- This fixed ring carries a small reducer's toothed flange and forms the upper half of the inner roller track.
- Datum: the reducer's underside, z = 0.
- Rollers: 1 mm, crossed at 45°, on a 15 mm circle at z = 2.1.
- A lower ring closes the track at z = 2.1. Its 8.995 mm sleeve rises to z = 3.6, and six M1.2 screws (0, 60°...) reach z = 3.35.
- The flange sits at z = 4.7, its 8.995 mm spigot reaching down to z = 4.0. Three M1.2 screws (30, 150, 270°) reach z = 3.3.
- The motor adapter's six M1.6 bolts (0, 60°...) come through the flange to z = 3.8.
- A 0.8 mm dowel at 90° passes from z = 1.5 to 5.5. All screws, bolts and dowel are on an 11.5 mm circle.
- Outside: a seal lip made for a 14.8 mm shaft, at z = 3.7 to 4.3.
- Output torque about the axis: 0.25 N m at most, momentarily, taken by the flange's teeth and the adapter's bolts. No tipping load is stated.
- 1,500 a year.

A roller track and a seal land on one part call for hardened, ground steel, so this is 100Cr6, turned from bar and drilled and tapped before hardening.

It fills the height between its neighbours, z = 2.1 to 4.7. The outside is 14.8 mm for the seal lip. One ground cone at the lower outer corner is the upper flank. Since the ring ends at the track's root, rollers can go in from below before the lower ring shuts them in.

A single 9 mm bore centres both the sleeve and the spigot, so the lower ring and the flange share one ground surface.

The lower ring's screws and the adapter's bolts share six positions. Each hole is 1.7 mm wide for the top 1 mm, which clears the bolt's end, and tapped M1.2 below. That gives the screws 1.25 mm of thread, about one diameter. The dowel's hole is 0.82 mm, which leaves a gap for retaining compound.

The model, in CadQuery:

```python
"""Inner ring. Carries the circular spline, and the inner track's upper flank."""

import math
import cadquery as cq

RIM_H = 0.8
HOUSING_H = 3.5
STEP_H = 0.4
HOUSING_TOP = RIM_H + HOUSING_H
RING_TOP = HOUSING_TOP + STEP_H
EDGE = 0.1  # edge breaks and lead-ins
DRILL_POINT = 118
BOLTS = 6
BOLT_CLEAR_D = 1.7
FLANGE_PCD = 11.5
BOLT_ROOM = 1  # for the bolts' ends, in the inner ring
SCREWS = 3
SCREW_D = 1.2
FLANGE_SCREW_ANGLE = 30
DOWEL_SEAT_D = 0.82  # reamed before the quench, which the compound's gap allows for
RING_DOWEL_ANGLE = 90
TRACK_D = 15
TRACK_Z = 2.1  # height of the rollers' centres, and of this ring's underside
TRACK_GAP = 0.2  # on diameter, from the track circle to each ring
ROLLER_D = 1
TRACK_V = ROLLER_D / math.sqrt(2)
RING_D = TRACK_D - TRACK_GAP
RING_BORE = 9


def polar(r, angle):
    return r * math.cos(math.radians(angle)), r * math.sin(math.radians(angle))


def track():
    """The rollers' room: a 90 degree V inside and outside."""
    return (
        cq.Workplane("XZ")
        .pushPoints([(TRACK_D / 2, TRACK_Z)])
        .polygon(4, 2 * TRACK_V)
        .revolve(360, (0, 0, 0), (0, 1, 0))
    )


def drilled(d, depth):
    """A blind hole with its drill's point, from z = 0 down."""
    point = d / 2 / math.tan(math.radians(DRILL_POINT / 2))
    return (
        cq.Workplane("XZ")
        .polyline([(0, 0), (d / 2, 0), (d / 2, -depth), (0, -depth - point)])
        .close()
        .revolve(360, (0, 0, 0), (0, 1, 0))
    )


groove, bolt_room = track(), drilled(BOLT_CLEAR_D, BOLT_ROOM)
ring = (
    cq.Workplane("XY", origin=(0, 0, TRACK_Z))
    .circle(RING_D / 2)
    .circle(RING_BORE / 2)
    .extrude(RING_TOP - TRACK_Z)
    .faces(">Z")
    .edges()
    .chamfer(EDGE)
    .faces("<Z")
    .edges(cq.selectors.RadiusNthSelector(0))
    .chamfer(EDGE)
    .cut(groove)
)

# Room for the bolts' ends, tapped on through for the lower ring's screws; the flange's screws and the dowel
bolt_rooms = (
    cq.Workplane("XY", origin=(0, 0, RING_TOP))
    .polarArray(FLANGE_PCD / 2, 0, 360, BOLTS)
    .eachpoint(lambda loc: bolt_room.val().moved(loc), True)
)
ring = (
    ring.cut(bolt_rooms)
    .faces(">Z")
    .workplane(origin=(0, 0, RING_TOP))
    .polarArray(FLANGE_PCD / 2, 0, 360, BOLTS)
    .hole(SCREW_D)
    .polarArray(FLANGE_PCD / 2, FLANGE_SCREW_ANGLE, 360, SCREWS)
    .hole(SCREW_D)
    .pushPoints([polar(FLANGE_PCD / 2, RING_DOWEL_ANGLE)])
    .hole(DOWEL_SEAT_D)
)

result = ring
```
